Three of these clamp a drum motor's stator between two aluminium shields and pull the gear housing on. Together they keep the fixed parts one stiff beam under the belt's load.

Starting at the outer face of the rear shield:
- 136 mm of 4.5 mm clearance holes and open space, through both shields and the stator's iron
- then an M4 thread in the aluminium gear housing, up to 24 mm deep
- the seat round the first hole is flat for only 4 mm from the hole's centre on its outer side
- live winding heads come within 4.5 mm of the hole's centre and need 2.5 mm to earthed metal

The rods lie on a 31 mm radius, where the stator's alternating flux passes. Bending of 38 N·m adds 820 N to the worst one, 38,000 / (1.5 × 31), and the joints must not open. They work in warm oil and are tightened from the rear shield's side.

30,000 pieces a year.

At 30,000 a year a long plain bolt is best cold-headed from wire, with its thread rolled on. Stainless 304 is chosen because it is hardly magnetic: a plain steel rod in the stator's yoke would draw flux and carry stray current.

The shank is 4 mm, which keeps 2.5 mm to the winding heads when the rod is centred in its holes. The extra 820 N on an M4 thread's 8.8 mm² is 93 MPa, so the rod can be tightened well above that load and the joints stay shut.

It is 150 mm long under the head. After 136 mm of shields and stator, 14 mm remains in the gear housing, three and a half diameters, because aluminium threads are weak. The thread is 20 mm long, so it cannot run out before the head seats.

The head is 7 mm across and 3.5 mm high, and ends 0.5 mm inside the edge of the flat seat. A 3 mm hexagon socket lets it be tightened from the end.

The model, in build123d:

```python
"""Tie rod. z = 0 is under the head."""

from build123d import *

TIE_D = 4
TIE_L = 150
TIE_THREAD_L = 20
TIE_HEAD = (7, 3.5)
TIE_KEY = 3


def section(*points):
    """Half section to revolve about z, from (radius, z) corners; a third number is the corner's radius."""
    with BuildSketch(Plane.XZ) as half:
        Polygon(*[p[:2] for p in points], align=None)
        for r, z, corner in (p for p in points if len(p) == 3):
            fillet(half.vertices().sort_by_distance((r, z))[0], corner)
    return half.sketch


def tie_rod_outline(thread_d=TIE_D):
    r, head, end = TIE_D / 2, TIE_HEAD[0] / 2, TIE_THREAD_L - TIE_L
    step = [(thread_d / 2, end), (r, end + 0.6)] if thread_d < TIE_D else []
    return [(0, -TIE_L), (thread_d / 2 - 0.3, -TIE_L), (thread_d / 2, 0.5 - TIE_L), *step, (r, -0.2), (r + 0.2, 0), (head - 0.2, 0), (head, 0.2),
            (head, TIE_HEAD[1] - 0.4), (head - 0.4, TIE_HEAD[1]), (0, TIE_HEAD[1])]


with BuildPart() as rod:
    revolve(section(*tie_rod_outline()), Axis.Z)
    with BuildSketch(Plane.XY.offset(TIE_HEAD[1])):
        RegularPolygon(TIE_KEY / 2, 6, major_radius=False)
    extrude(amount=-TIE_D / 2, mode=Mode.SUBTRACT)

result = rod.part
```
